Behind a robot's elbow, a laser beam runs forward from a mirror block to the forearm. This part encloses it on the way.

All distances are from the floor of the front socket.

- Front socket: 44 mm across, 14 mm deep.
- Rear socket, in the mirror block: 44 mm across, from 459 to 473 mm.
- A loose collar, 44 mm in the bore and 50 mm long, slides on the rear end and stands against the block, from 409 to 459 mm.
- Two posts stand from 36 to 66 mm and from 74 to 104 mm. Their 47 mm holes must not steer the part, which is put in through them from the rear.
- Clear beam way: at least 24 mm.
- The part must not jam between the sockets, and stray light inside should be damped.
- Load: its own weight, up to 3 g as the arm swings. 60 a year.

The sockets must locate this tube and the posts must not. I start from 6061 tube, 45 mm outside with a 3 mm wall, and turn only its two ends.

Both ends are 43.95 mm, a slip fit in the 44 mm sockets. The front one is 15 mm long. The rear one is 64 mm, enough for the socket and the collar. The middle keeps the stock size and passes the posts with 1 mm all round.

The length is 472 mm, which leaves 1 mm free in the rear socket, so the tube can't be squeezed endwise.

The bore is 39 mm, well clear of the beam. The tube weighs 0.5 kg. Held at its ends it sags about 0.001 mm under its own weight and 0.003 mm at 3 g, so a thicker wall would gain nothing. Black anodising damps stray light.

The model, in build123d:

```python
"""Return tube."""

import math
from build123d import *

MIRROR_X = 444
RETURN_TUBE_D = 45
RETURN_TUBE_WALL = 3
CORNER_LEG = 48
CORNER_SOCKET = 14
BEAM_SOCKET = 44
RETURN_START = -63
RETURN_FLOAT = 1
TUBE_COLLAR_L = 50
PLAY = 0.05
WAYS = {"+X": (1, 0, 0), "-X": (-1, 0, 0), "+Y": (0, 1, 0), "-Y": (0, -1, 0), "+Z": (0, 0, 1), "-Z": (0, 0, -1)}


def spot(way, level, point=(0, 0)):
    """A place on the face at level that looks that way; point is (y, z) on an X face, (x, z) on a Y face and (x, y) on a Z face."""
    at = list(point)
    at.insert("XYZ".index(way[1]), level)
    return Plane(at, x_dir=(0, 1, 0) if way[1] == "X" else (1, 0, 0), z_dir=WAYS[way]).location


BEAM_SPIGOT = BEAM_SOCKET - PLAY


def profile(outline, axis, level):
    """The outline, with its corners rounded, as a face square to an axis."""
    corners = [spot("+" + axis, level, corner[:2]).position for corner in outline]
    bends = []
    for before, here, after, (_, _, radius) in zip([corners[-1], *corners], corners, [*corners[1:], corners[0]], outline):
        a, b = (before - here).normalized(), (after - here).normalized()
        half = math.radians(a.get_angle(b)) / 2
        run = radius / math.tan(half)
        bends.append((here + a * run, here + (a + b).normalized() * (radius / math.sin(half) - radius), here + b * run))
    edges = []
    for bend, following in zip(bends, [*bends[1:], bends[0]]):
        if (bend[0] - bend[2]).length > 1e-6:
            edges.append(Edge.make_three_point_arc(*bend))
        if (bend[2] - following[0]).length > 1e-6:
            edges.append(Edge.make_line(bend[2], following[0]))
    face = Face(Wire(edges))
    return face if face.normal_at().dot(Vector(WAYS["+" + axis])) > 0 else -face


def turned(section, edge=0.5):
    """A solid of revolution about z from its (radius, z) corners; square outside corners are broken by edge, and a third number rounds a corner."""
    points = [Vector(*corner[:2]) for corner in section]
    sense = sum(a.cross(b).Z for a, b in zip(points, [*points[1:], points[0]]))
    outline = []
    for before, here, after, corner in zip([points[-1], *points], points, [*points[1:], points[0]], section):
        a, b = here - before, after - here
        size = min(edge, 0.3 * a.length, 0.3 * b.length)
        if len(corner) == 2 and size >= 0.25 and here.X > 0 and a.cross(b).Z * sense > 0 and abs(a.dot(b)) < 1e-6:
            outline += [(p.X, p.Y, 0) for p in (here - a.normalized() * size, here + b.normalized() * size)]
        else:
            outline.append((*corner, 0)[:3])
    with BuildPart() as part:
        revolve(profile(outline, "Y", 0), axis=Axis.Z)
    return part.part


def stepped(start, outside, inside=()):
    """The section of a turned piece: outside and inside are (diameter, up to z) from start onward."""
    def side(steps):
        levels = [start, *(z for _, z in steps)]
        return [(d / 2, z) for (d, _), pair in zip(steps, zip(levels, levels[1:])) for z in pair]
    return side(outside) + side(inside or [(0, outside[-1][1])])[::-1]


length = MIRROR_X - CORNER_LEG + CORNER_SOCKET - RETURN_FLOAT - RETURN_START
with BuildPart() as tube:
    add(turned(stepped(0, [(BEAM_SPIGOT, CORNER_SOCKET + 1), (RETURN_TUBE_D, length - CORNER_SOCKET - TUBE_COLLAR_L), (BEAM_SPIGOT, length)], [(RETURN_TUBE_D - 2 * RETURN_TUBE_WALL, length)]), 0.8))

result = tube.part
```
